A self-sealing gas valve screws into the front of our switch's epoxy tank. We need the threaded socket for it, cast into a resin boss of 44 mm diameter. One per switch, 600 a year.

Measure from the front face, on the valve's axis. The valve body has an M16 x 1.5 thread and enters 12 mm. Its hexagon, 22 mm across flats, stops on the front face and closes in an O-ring of 16 mm bore and 2 mm cord. Behind the body a coil spring, 8 mm outside and 6 mm inside, pushes forward with 25 N; its rear end rests 26 mm deep. A 5 mm gas passage in the resin carries on along the axis from 32 mm deep.

A copper earthing strip, 4 mm wide, is soldered on top, 13.5 mm above the axis and 27 to 31 mm behind the face. The gas reaches 1.2 bar. The gauge's union is tightened with an estimated 15 N m, which must not turn the socket.

Torque, gas and solder all meet in this part. It is brass hexagon bar, 27 mm across flats and 32 mm long: the hexagon cannot turn in the resin, and its top flat takes the soldered strip.

Everything inside is cut in one chucking, so seat, thread and spring pocket share an axis:

- The O-ring's seat is 21.2 mm in diameter and 1.55 mm deep, which squeezes the 2 mm cord by 22%. The valve's hexagon just covers it.
- The thread runs from 4 to 14 mm deep, past the valve's end at 12 mm.
- The spring's pocket is 9 mm in diameter and ends at 26 mm. From there a 5 mm bore leads on to the gas passage and leaves a ledge for the spring.

A groove 6 mm wide and 24 mm in diameter runs round the outside and locks the socket against being pulled out. It starts 16 mm from the face, behind the thread, where the wall is still 4.75 mm thick.

CAD program (FreeCAD, mm):

```python
"""Valve socket."""

from math import cos, radians, sin

import FreeCAD as App
import Part
from FreeCAD import Vector

DUCT_D = 5
VALVE_THREAD = 16
VALVE_PITCH = 1.5
SOCKET_HEX, SOCKET_L = 27, 32
SOCKET_LEAD, SOCKET_TAP, SOCKET_DRILLED = 4, 14, 19  # depths
POCKET_D, POCKET_DEPTH = 9, 26  # for the spring
VALVE_SEAL_SEAT = (21.2, 1.55)


def hexagon(flats, length):
    """A hexagon on z = 0, flats toward y."""
    corner = flats / 2 / cos(radians(30))
    points = [Vector(corner * cos(radians(a)), corner * sin(radians(a)), 0) for a in range(0, 360, 60)]
    return Part.Face(Part.makePolygon(points + points[:1])).extrude(Vector(0, 0, length))


def make_valve_socket():
    seat, seat_depth = VALVE_SEAL_SEAT[0] / 2, VALVE_SEAL_SEAT[1]
    thread, core, root = VALVE_THREAD / 2, (VALVE_THREAD - VALVE_PITCH) / 2, SOCKET_HEX / 2 - 1.5

    groove_base = Vector(0, 0, SOCKET_L / 2)
    groove = Part.makeCylinder(SOCKET_HEX, 6, groove_base).cut(Part.makeCylinder(root, 6, groove_base))
    part = hexagon(SOCKET_HEX, SOCKET_L).cut(groove)

    for radius, depth in (
        (seat, seat_depth),
        (thread + 0.25, SOCKET_LEAD),
        (thread, SOCKET_TAP),
        (core, SOCKET_DRILLED),
        (POCKET_D / 2, POCKET_DEPTH),
        (DUCT_D / 2, SOCKET_L),
    ):
        part = part.cut(Part.makeCylinder(radius, depth))
    return part.removeSplitter()


result = make_valve_socket()
Part.show(result)
```
